The frame of a delivery robot's tower is closed at its head by this part, which also guides the top of a door that turns about the tower's axis. Datum: that axis; x right, y rearward, mm.

Below it:
- four 20 mm uprights with M5 end threads at (±141, −55) and (±50, 155);
- the door's arc rail, from 167.5 to 190.5 in radius, with M3 screws at radius 179, at −27.5, 12.5, 52.5, 92.5 and 132.5 degrees from the front toward the right.

Above it:
- body shell, M4: (±159, −30), (±30, 177);
- top cover, M4: (±118, −75), (±100, 70);
- light, M3: (±60, −152), (0, −163);
- circuit board, M3: (±47, 35), (±47, 109);
- cables through a bushing for a 20 mm hole at (0, 154).

The shell is 392 wide inside. A person may push the top sideways with 80 N. The robot should not be top-heavy. 1,200 a year.

The rail settles the outline. It reaches out to 190.5 mm, so a disc of 192 mm radius backs it all the way and still passes inside the 392 mm shell with 4 mm to spare on each side.

The plate is 4.76 mm aluminium 5052-H32. Low weight counts here, and the thickness gives nearly seven turns to an M4 thread and over nine to an M3. Shell, cover, light, rail and the board's standoffs therefore screw straight into tapped holes. The uprights take M5 screws through 5.5 mm clearance holes. The plate ties their four heads together, so they share the 80 N push.

An opening of 100 × 130 mm ahead of the middle, with 20 mm corners, clears all the screw places and takes off about 0.16 kg. The cable hole is 20 mm for its bushing.

The part is flat, so it is laser-cut, then drilled and tapped in a jig that keeps the rail's holes true to the uprights'.

The part in build123d (millimetres):

```python
"""Top plate."""

import math
from build123d import *

CLEAR = {3: 3.4, 4: 4.5, 5: 5.5, 6: 6.6}
THICK = 4.76
PLATE_T = 6.35


def pair(x, y):
    return [(-x, y), (x, y)]


def four(x, y, about=(0, 0)):
    return [(about[0] + u, about[1] + v) for u, v in pair(x, -y) + pair(x, y)]


def round_body(radius, angle):
    return radius * math.sin(math.radians(angle)), -radius * math.cos(math.radians(angle))


CASTER_H = 85
PILLAR_L = 146
POST_L = 61
UPRIGHT_L = 567
SIDE_UPRIGHTS, REAR_UPRIGHTS = pair(141, -55), pair(50, 155)
UPRIGHTS = SIDE_UPRIGHTS + REAR_UPRIGHTS
PLATE_LOW = CASTER_H
PLATE_TOP = PLATE_LOW + PLATE_T
DECK_LOW = PLATE_TOP + PILLAR_L
DECK_TOP = DECK_LOW + THICK
FLOOR_LOW = DECK_TOP + POST_L
FLOOR_TOP = FLOOR_LOW + THICK
ROOF_LOW = FLOOR_TOP + UPRIGHT_L
ROOF_TOP = ROOF_LOW + THICK
ROOF_R = 192
SHELL_SCREWS = pair(159, -30) + pair(30, 177)
COVER_WELLS = pair(118, -75) + pair(100, 70)
LIGHT_SCREWS = pair(60, -152) + [(0, -163)]
DOOR_SWING = 105
RAIL_R = 179
RAIL_SCREWS = (-80, -40, 0, 40, 80)
RAIL_HOLES = [round_body(RAIL_R, DOOR_SWING / 2 + angle) for angle in RAIL_SCREWS]
BOARD_RISE = 8
BOARD_HOLES = four(47, 37)
SCREEN_BOARD_AT = (0, 72, ROOF_TOP + BOARD_RISE)
GROMMET_HOLE = 20
RISER = (0, 154)


def holes(d, spots):
    with BuildSketch() as pattern:
        with Locations(*spots):
            Circle(d / 2)
    return pattern.sketch


with BuildPart() as plate:
    with BuildSketch():
        Circle(ROOF_R)
        with Locations((0, -60)):
            RectangleRounded(100, 130, 20, mode=Mode.SUBTRACT)
        add([holes(CLEAR[5], UPRIGHTS),
             holes(4, SHELL_SCREWS + COVER_WELLS),
             holes(3, RAIL_HOLES + LIGHT_SCREWS + four(*BOARD_HOLES[-1], SCREEN_BOARD_AT)),
             holes(GROMMET_HOLE, [RISER])], mode=Mode.SUBTRACT)
    extrude(amount=THICK)

result = plate.part
```
